Oil that leaks past a rod seal has to get back to the low-pressure side of its cylinder, which stands on an open ship's deck. Design the line between the two.

The lower fitting points up and the upper one points down, on one common axis parallel to the cylinder. Both are stainless cutting-ring fittings for 12 mm tube. The upper one comes down with the cylinder's head, once the line stands in the lower one. Taking the lower fitting's tube stop as datum, the upper stop is at 2299 mm. A plastic clamp, 45 mm high, grips the line with its middle at 1217 mm.

The oil is at 11 to 22 bar, and never above 25 bar. Flow is a trickle. Expect salt spray and the cylinder's own shaking. 36 lines a year.

Both fittings share an axis, so a straight tube does the job and needs no bending. It is sawn square to 2299 mm, so that each end seats on its stop before the cutting ring bites.

The fittings set the outside at 12 mm. I choose a 1.5 mm wall: at 25 bar the hoop stress is 2.5 MPa × 12 / (2 × 1.5) = 10 MPa, so pressure doesn't size it. The wall is there for the cutting rings, which press hard on the tube, and for knocks on deck. It leaves a 9 mm bore, ample for a trickle.

Stainless 316 matches the fittings and needs no paint, which a cutting ring would break through. Its weak spot is under the plastic clamp, where trapped salt water can pit it: coat the tube there with petrolatum paste before the clamp is closed, and open the clamp to look at each yearly service. The clamp near mid-length halves the free span.

The model, in CadQuery:

```python
"""Drain pipe."""

import cadquery as cq

STROKE = 2000
EYE_L = 210
SPIGOT_L = 20
HEAD_SPIGOT_L = 34
EYE_FLANGE_T = 40
FOOT_L = 340
HEAD_L = 140
PISTON_L = 66
FOOT_Z = EYE_L + EYE_FLANGE_T
BARREL_Z, BARREL_L = FOOT_Z + FOOT_L, STROKE + PISTON_L + SPIGOT_L + HEAD_SPIGOT_L
HEAD_Z = BARREL_Z + BARREL_L
GLAND_Z = HEAD_Z + HEAD_L
DRAIN_Z = 36
ADAPTER_H = 300
ADAPTER_Z = 255
PIPE_D = 12
PIPE_WALL = 1.5
UNION_SEAT = 18
ELBOW_SEAT = 14
DRAIN_L = GLAND_Z + DRAIN_Z - ELBOW_SEAT - (ADAPTER_Z + ADAPTER_H + UNION_SEAT)

result = (
    cq.Workplane("XY")
    .circle(PIPE_D / 2)
    .circle(PIPE_D / 2 - PIPE_WALL)
    .extrude(DRAIN_L)
)
```
